This part closes the end of a lifting gripper's main beam, a steel tube 50 mm square with 4 mm walls and 6 mm outer corner radii, and stiffens it where an upright web pulls on it. The web is 15 mm thick, stands on the beam's top along its centreline, and ends 6 mm beyond the tube's end; at every grip it pulls upward there with up to about 10 kN. All the steel is joined into one painted frame for a dry hall, and 40 are needed a year.

The web's pull comes up at the middle of the tube's top wall. Without a plate in the end, that 4 mm wall would have to bend between the two sides. A plate takes the pull in its own plane and hands it to the side walls.

- **Thickness:** 6 mm, so its outer face is flush with the web's end and the web can be welded to its top edge.
- **Outline:** 50 x 50 mm with 6 mm corners, the same as the tube. The web then sits flat across tube and plate.
- **Stress:** if the whole 10 kN went into the 15 x 6 mm patch under the web, it would be 111 MPa, within mild steel's 235 MPa for a single pull.
- **Repeated pull:** a weld tires well below that. Welded right through, such a joint bears about 71 MPa two million times, and so 111 MPa about 2,000,000 x (71 / 111)³ = 520,000 times. The web's foot must therefore be bevelled and welded through to the plate, not only filleted. The tube's top wall takes a share of the pull, so the true stress is lower, but that share is not worked out. If more than 520,000 grips are expected, it must be, before the plate is made.

It is laser-cut S235, welded all round, which also closes the tube's end, and powder-coated with the frame.

The model, in FreeCAD:

```python
"""Beam cap."""

import FreeCAD as App
import Part
from FreeCAD import Vector

BEAM = 50
BEAM_WALL = 4
BEAM_CAP_T = 6


def slab(length, width, thick, corner=3):
    """A plate about the origin with rounded corners."""
    plate = Part.makeBox(length, width, thick, Vector(-length / 2, -width / 2, 0))
    upright = [e for e in plate.Edges if e.BoundBox.ZLength > thick / 2]
    return plate.makeFillet(corner, upright)


def make_beam_cap():
    return slab(BEAM, BEAM, BEAM_CAP_T, 1.5 * BEAM_WALL)


result = make_beam_cap()
Part.show(result)
```
